Staff stop, switch on and service a guide robot from behind, through the back half of its body skin. The form is given: 558 mm wide and 242 deep at 520 mm above the floor, ending at 145 below and 1,192 at the neck; a front half meets it at the widest plane. Frame tabs with M5 threads lie 12 mm inside the skin, 20 mm behind that plane, at about 594, 841 and 990 mm height on both flanks. Four devices with 22 mm barrels belong on the back: an emergency stop at 1,040 and a brake release at 985, both central, and a main switch and a charging socket at 640, 12° to either side. Three sonar sleeves of 19.8 mm look out at 519 (40° each side of the back) and 560 (central). Technicians need to reach the electronics between 250 and 490 mm. Two fans with 57 mm bores blow warm air up inside. Yearly need: 100.

The shell is 4 mm ABS, vacuum formed, because 100 large skins a year do not justify an injection mould. It leans in by 1.6° from the parting plane for release and stops 0.5 mm short of it for the seam.

A service opening of 260 × 250 mm, centred at 370, gives access to the electronics. Its corners have a 20 mm radius, so that the cut does not start a crack. Four 5 mm holes beside it take threaded inserts for a door that laps over the edge.

Warm air leaves through five slots of 150 × 7 mm, with centres from 880 to 944 mm. Together they open about 5,200 mm², as much as the two fan bores, so the skin does not throttle them.

The four devices get 22.5 mm holes and the sonar sleeves 20 mm. Six 6.6 mm holes for the M5 screws let the shell be shifted until the seam is even.

CAD program (build123d, mm):

```python
"""Rear shell."""

import math
from bisect import bisect
from functools import cache
from itertools import accumulate
from build123d import *

ADD, CUT, KEEP = Mode.ADD, Mode.SUBTRACT, Mode.INTERSECT
FRONT, REAR, SIDES = -1, 1, (1, -1)  # the robot faces -y; its left side is +x
UP = (0, 0, 1)
BACK = (0, 1, 0)
BODY = (
    (95, 150, 130, 130, 2.4, 2.4, 0),
    (150, 189, 165, 165, 2.45, 2.4, 0),
    (225, 226, 197, 197, 2.55, 2.5, 0),
    (300, 253, 220, 218, 2.6, 2.55, 0),
    (400, 273, 238, 235, 2.7, 2.6, 0),
    (520, 279, 245, 242, 2.7, 2.6, 0),
    (650, 276, 242, 238, 2.7, 2.55, 0),
    (780, 267, 230, 226, 2.8, 2.5, 0),
    (880, 254, 212, 209, 2.95, 2.45, 0),
    (970, 236, 188, 188, 3.15, 2.4, 0),
    (1050, 210, 160, 162, 3.25, 2.35, 0),
    (1110, 179, 130, 134, 2.9, 2.25, 0),
    (1160, 138, 100, 105, 2.45, 2.1, 0),
    (1190, 101, 78, 82, 2.15, 2.0, 0),
    (1208, 70, 60, 62, 2.0, 2.0, 0),
)
HEAD = (
    (1202, 22, 20, 20, 2.0, 2.0, 0),
    (1204, 50, 44, 44, 2.0, 2.0, 0),
    (1207, 78, 66, 66, 2.1, 2.1, 0),
    (1214, 104, 89, 89, 2.2, 2.2, 0),
    (1229, 127, 118, 118, 2.3, 2.3, 0),
    (1254, 143, 140, 139, 2.4, 2.35, 0),
    (1286, 147, 147, 145, 2.4, 2.3, 0),
    (1320, 143, 142, 139, 2.35, 2.25, 0),
    (1348, 129, 127, 128, 2.25, 2.15, 0),
    (1368, 113, 109, 115, 2.05, 2.05, 0),
    (1386, 109, 103, 111, 2.0, 2.0, 0),
    (1408, 108, 102, 110, 2.0, 2.0, 0),
    (1440, 108, 102, 110, 2.0, 2.0, 0),
)
CAP = (
    (1400, 117, 119, 121, 2.0, 2.0, 12),
    (1440, 121, 125, 123, 2.05, 2.05, 12),
    (1480, 122, 128, 123, 2.1, 2.1, 12),
    (1520, 118, 125, 120, 2.1, 2.1, 12),
    (1555, 108, 112, 110, 2.1, 2.1, 12),
    (1582, 85, 87, 87, 2.1, 2.1, 12),
    (1596, 49, 49, 49, 2.0, 2.0, 12),
    (1600, 8, 8, 8, 2.0, 2.0, 12),
)
DRAFT = 1.6  # each half leans in from the parting
BODY_WALL = 4
SEAM = 1
BODY_FOOT = 145
BODY_TOP = 1192
ARM = ((530, -28, 98, 0.72), (646, -28, 98, 0.72), (760, -17, 81, 0.55), (900, -6, 68, 0.38), (1030, -2, 57, 0.3), (1140, 0, 50, 0.25))
HAND_Z, HAND_Y, HAND_R = ARM[1][:3]
SONAR_Z = 519
SONAR_SEAT = 20
REAR_SONARS = ((SONAR_Z, 140), (560, 180), (SONAR_Z, -140))  # height, turn
DOOR = (260, 250)
DOOR_Z = 370
DOOR_LAP = 20
BUTTONS = ((1040, 180), (640, 168), (640, -168), (985, 180))  # stop button, main switch, charging socket, brake release: height, turn
PANEL_HOLE = 22.5  # IEC 60947-5-1, D22
VENT = (150, 7)
VENT_PITCH = 16
VENT_COUNT = 5
VENT_Z = 880
TAB_INSET = 12
SHELL_SCREW_Y = 20
CHEST_TABS = ((HAND_Z, -66, 36, -52), (815, -14, 40, 26), (965, -14, 40, 26))  # height; lower edge, upper edge and shell screws from there
SHELL_HOLE = 6.6


def curve(xs, ys):
    """The natural cubic spline through the values ys at xs."""
    steps = [b - a for a, b in zip(xs, xs[1:])]
    rates = [(b - a) / h for a, b, h in zip(ys, ys[1:], steps)]
    lean, bend = [0], [0]
    for i in range(1, len(steps)):
        pivot = 2 * (steps[i - 1] + steps[i]) - steps[i - 1] * lean[-1]
        bend.append((6 * (rates[i] - rates[i - 1]) - steps[i - 1] * bend[-1]) / pivot)
        lean.append(steps[i] / pivot)
    bend.append(0)
    for i in range(len(steps) - 1, 0, -1):
        bend[i] -= lean[i] * bend[i + 1]

    def value(x):
        i = min(max(bisect(xs, x) - 1, 0), len(steps) - 1)
        h, t = steps[i], x - xs[i]
        return ys[i] + t * (rates[i] - h * (2 * bend[i] + bend[i + 1]) / 6) + t * t * bend[i] / 2 + t**3 * (bend[i + 1] - bend[i]) / (6 * h)

    return value


def root(rising, low, high):
    """Where a rising function passes through zero."""
    for _ in range(32):
        middle = (low + high) / 2
        low, high = (middle, high) if rising(middle) < 0 else (low, middle)
    return low


def sin(degrees):
    return math.sin(math.radians(degrees))


def cos(degrees):
    return math.cos(math.radians(degrees))


def tan(degrees):
    return math.tan(math.radians(degrees))


def aim(at, way, across=None):
    """A place whose z axis points that way."""
    return Plane(origin=at, x_dir=across, z_dir=way).location


def axis_of(place):
    return Plane(place).z_dir


@cache
def columns(rows):
    """Each column of the rows as a smooth function of the way up the outline, from 0 to 1."""
    run = [0, *accumulate(math.dist(a[:2], b[:2]) for a, b in zip(rows, rows[1:]))]
    return [curve([s / run[-1] for s in run], column) for column in zip(*rows)]


@cache
def way_up(rows, z):
    return root(lambda s: columns(rows)[0](s) - z, 0, 1)


@cache
def surface(rows, side):
    """The skin of these rows, with the draft of its front or its rear half, or with none (0)."""

    def point(s, turn):
        z, half, front, back, full_front, full_back, parting = (column(s) for column in columns(rows))
        depth, full = (front, full_front) if cos(turn) > 0 else (back, full_back)
        radius = (abs(sin(turn) / half) ** full + abs(cos(turn) / depth) ** full) ** (-1 / full)
        x, y = radius * sin(turn), -radius * cos(turn)
        return Vector(x * (1 - side * y * tan(DRAFT) / half), y + parting, z)

    return point


def outward(point, s, turn):
    return (point(s, turn + 0.2) - point(s, turn - 0.2)).cross(point(s + 0.001, turn) - point(s - 0.001, turn)).normalized()


def lofted(point, inset, count, around):
    """The solid inside a surface, or inside one that lies inset behind it."""
    rings = []
    for i in range(count):
        s = i / (count - 1)
        ring = [point(s, turn) - outward(point, s, turn) * inset for turn in (97.5 + 360 * k / around for k in range(around))]
        if i in (0, count - 1):
            level = sum(p.Z for p in ring) / around
            ring = [Vector(p.X, p.Y, level) for p in ring]
        rings.append(Wire([Edge.make_spline(ring, periodic=True, parameters=list(range(around + 1)))]))
    return Solid.make_loft(rings)


@cache
def skin(rows, side, inset=0):
    return lofted(surface(rows, side), inset, *{BODY: (40, 48), HEAD: (30, 36), CAP: (20, 24)}[rows])


def spot(rows, z, turn):
    """A place on the skin, with z pointing out of it."""
    point, s = surface(rows, FRONT if cos(turn) > 0 else REAR), way_up(rows, z)
    way = outward(point, s, turn)
    return aim(point(s, turn), way, Vector(UP).cross(way))


def face_spot(rows, x, z, side=FRONT):
    turn = root(lambda t: surface(rows, side)(way_up(rows, z), t if side == FRONT else 180 - t).X - x, -89, 89)
    return spot(rows, z, turn if side == FRONT else 180 - turn)


def side_x(y, z):
    """The body's left flank."""
    _, half, front, back, full_front, full_back, _ = (column(way_up(BODY, z)) for column in columns(BODY))
    depth, full = (front, full_front) if y < 0 else (back, full_back)
    return (half - abs(y) * tan(DRAFT)) * (1 - abs(y / depth) ** full) ** (1 / full)


def flank(z, side):
    """A place on the seam at this height: z points out, y runs up the slope."""
    slope = side_x(0, z - 0.5) - side_x(0, z + 0.5)
    return aim((side * side_x(0, z), 0, z), (side, 0, slope), (0, side, 0))


def block(x0, x1, y0, y1, z0, z1, mode=ADD):
    with Locations(((x0 + x1) / 2, (y0 + y1) / 2, (z0 + z1) / 2)):
        Box(abs(x1 - x0), abs(y1 - y0), abs(z1 - z0), mode=mode)


def rod(d, z0, z1, places=((0, 0, 0),), mode=ADD):
    with Locations(*places), Locations((0, 0, (z0 + z1) / 2)):
        Cylinder(d / 2, abs(z1 - z0), mode=mode)


def bore(d, z0, z1, places=((0, 0, 0),)):
    rod(d, z0, z1, places, CUT)


def grid(width, height, x=0, y=0):
    return [(x + i * width / 2, y + j * height / 2) for i in SIDES for j in SIDES]


def window(x, z, width, height, radius, plane=Plane.XZ):
    with BuildSketch(plane) as opening:
        with Locations((x, z)):
            SlotOverall(width, height) if 2 * radius >= height else RectangleRounded(width, height, radius)
    return opening.sketch


def half_shell(rows, side, wall, z0, z1, gap):
    """The front or rear half of a skin, between two heights."""
    parting = rows[0][6]
    with BuildPart() as shell:
        block(-300, 300, parting + side * gap / 2, side * 300, z0, z1)
        add(skin(rows, side), mode=KEEP)
        add(skin(rows, side, wall), mode=CUT)
    return shell.part


def on_tab(z, side, y, up, inset):
    return flank(z, side) * Pos(side * y, up, -inset)


def on_shell(place):
    """The same place, moved out along its z onto the body's flank."""
    at, way = place.position, axis_of(place)
    return place * Pos(0, 0, root(lambda d: abs(at.X + way.X * d) - side_x(at.Y, at.Z + way.Z * d), -5, 25))


PADS = {half: [on_tab(z, side, half * SHELL_SCREW_Y, up, TAB_INSET) for side in SIDES for z, _, _, up in CHEST_TABS] for half in (FRONT, REAR)}
SHELL_HOLES = {half: [on_shell(place) for place in PADS[half]] for half in (FRONT, REAR)}
BACK_SONARS = [spot(BODY, *at) for at in REAR_SONARS]
BUTTON_PLACES = [spot(BODY, *at) for at in BUTTONS]
DOOR_SCREWS = [face_spot(BODY, x, z, REAR) for x, z in grid(DOOR[0] + DOOR_LAP, DOOR[1] - 40, 0, DOOR_Z)]


def vents(z):
    return [window(0, z + VENT_PITCH * k, *VENT, VENT[1]) for k in range(VENT_COUNT)]


def door_opening():
    return window(0, DOOR_Z, *DOOR, 20)


@cache
def rear_blank():
    return half_shell(BODY, REAR, BODY_WALL, BODY_FOOT, BODY_TOP, SEAM)


@cache
def make_rear_shell():
    with BuildPart() as shell:
        add(rear_blank())
        for opening in (door_opening(), *vents(VENT_Z)):
            extrude(opening, amount=300, dir=BACK, mode=CUT)
        bore(SONAR_SEAT, -9, 3, BACK_SONARS)
        bore(SHELL_HOLE, -9, 3, SHELL_HOLES[REAR])
        bore(PANEL_HOLE, -9, 3, BUTTON_PLACES)
        bore(5, -9, 3, DOOR_SCREWS)
    return shell.part


result = make_rear_shell()
```
